- Covers the rotating electrical joint at the centre of a hand-wound cable reel on an outdoor robot, and turns with the reel. Keeps rain off the cable's soldered joints, which are only sleeved; must come off for repairs.
- Datum: outer face of the reel's flange (z 0), on its axis.
- Three threaded M5 spacers, 8 mm across flats and 35 mm high, stand on a 54 mm circle.
- Inside: joint and leads up to z 30 near the axis; a cable bush 11 mm across at radius 45, with its cable rising to about z 10.
- Seal: foam ring, 120 outside, 104 inside, 4.8 mm thick, to be squeezed to 3 mm.
- A winding knob stands at radius 92; fingers pass round it.
- Load: knocks by hand only.
- 40 a year.

A thin hollow cover with no real load would normally be moulded, but 40 a year won't pay for a tool. Printed from PA12 powder it needs none, and the nylon is tough enough for knocks. It is tumbled smooth afterwards.

The shape follows what is inside. A straight wall of 52 mm inner radius clears the cable bush, which reaches 50.5 mm. Above z 18 only the spacers, and the joint and leads near the axis, are left, so the wall slopes in to 32 mm at the top. That just clears the spacers' corners and gives fingers more room beside the knob.

The top rests on the spacers at z 35, with three 5.5 mm holes for the screws. This also sets the seal: the rim's underside is at z 3, so the foam is squeezed to 3 mm however tight the screws are. The rim reaches 60 mm radius and covers the whole ring. Top and rim are 2 mm thick.

The part in FreeCAD (millimetres):

```python
"""Reel cap. Turns with the reel, and shuts in the slip ring and the tether's joints; z = 0 is the flange's face."""

import math

import FreeCAD as App
import Part
from FreeCAD import Vector

GASKET_GAP = 3
DRUM_PCD = 54
REEL_CAP, REEL_CAP_T, REEL_CAP_RIM = [(52, 18), (32, 35)], 2, 60  # radius and height inside, at the knee and at the top
CLEAR = {3: 3.4, 4: 4.5, 5: 5.5, 6: 6.6, 8: 9, 10: 11, 16: 16.5, 40: 40.5}


def half_section(*points):
    """The half section of a round piece about Z, from (radius, z) corners."""
    corners = [Vector(x, 0, z) for x, z in points]
    return Part.Face(Part.makePolygon(corners + corners[:1]))


(r, knee), (top_r, top) = REEL_CAP
t = REEL_CAP_T
cap = half_section((r, GASKET_GAP), (REEL_CAP_RIM, GASKET_GAP), (REEL_CAP_RIM, GASKET_GAP + t), (r + t, GASKET_GAP + t), (r + t, knee + t / 2), (top_r + t / 2, top + t),
                   (0, top + t), (0, top), (top_r, top), (r, knee)).revolve(Vector(0, 0, 0), Vector(0, 0, 1), 360)
for i in range(3):
    a = math.radians(120 * i)
    cap = cap.cut(Part.makeCylinder(CLEAR[5] / 2, 3 * t, Vector(DRUM_PCD / 2 * math.cos(a), DRUM_PCD / 2 * math.sin(a), top - t)))

result = cap
Part.show(result)
```
